Four supports carry a 160 N model turbojet above a plywood bed. The engine's foot reaches 150 °C, and the wood must stay cool and uncrushed.

Heights are in mm from the bed's top. The bed is 6 thick, with holes of 8.2 on a 58 × 30 pattern, the 58 along the thrust. The engine's foot lies at 30, its axis at 89. An M4 screw rises through each support into the foot, with a steel washer of 12 outside under the bed. A mica washer, 12 outside and 3 thick, goes between support and foot. Its shoulder, 6 outside and 3 long, points down round the screw.

Thrust gives each support 123 N of push or pull and 40 N sideways. Four a year.

The mica insulates, so the post only has to be stiff and light. Aluminium 6061 does that at about 8 g, a third of steel. Every surface is round about one axis, so I turn it from bar.

The body is 12 mm across, like the mica washer, and 27 mm long, which with 3 mm of mica reaches the foot at 30 mm. A spigot of 8 mm passes through the bed and ends level with its underside. The steel washer then bears on metal, and tightening the screw doesn't crush the plywood.

The bore is 4.5 mm for the M4 screw. A seat 6.1 mm wide and 3.5 mm deep takes the mica shoulder with 0.5 mm to spare below, so the washer rests on its flat face.

Sideways, 40 N × 30 mm on the spigot's 45 mm³ gives 27 MPa at worst, about a tenth of the alloy's yield.

The model, in OpenSCAD:

```openscad
// Engine post.

$fn = 96;

deck_ply = 6;
engine_post = [12, 8, 4.5];  // outside, spigot and bore diameters
engine_post_length = 27;
insulator_seat = [6.1, 3.5];  // in the head of a post

// From the top of the bed; the spigot passes through it, so that the screw's pull doesn't crush the plywood.
function engine_post_profile() =
    let (outside = engine_post[0] / 2, spigot = engine_post[1] / 2)
    [
        [spigot - 0.3, -deck_ply],
        [spigot, 0.3 - deck_ply],
        [spigot, 0],
        [outside, 0],
        [outside, engine_post_length]
    ];

module make_engine_post() {
    bore = engine_post[2] / 2;
    seat = insulator_seat[0] / 2;
    floor = engine_post_length - insulator_seat[1];

    rotate_extrude()
        polygon(concat(
            [[bore, -deck_ply]],
            engine_post_profile(),
            [[seat, engine_post_length], [seat, floor], [bore, floor]]
        ));
}

make_engine_post();
```
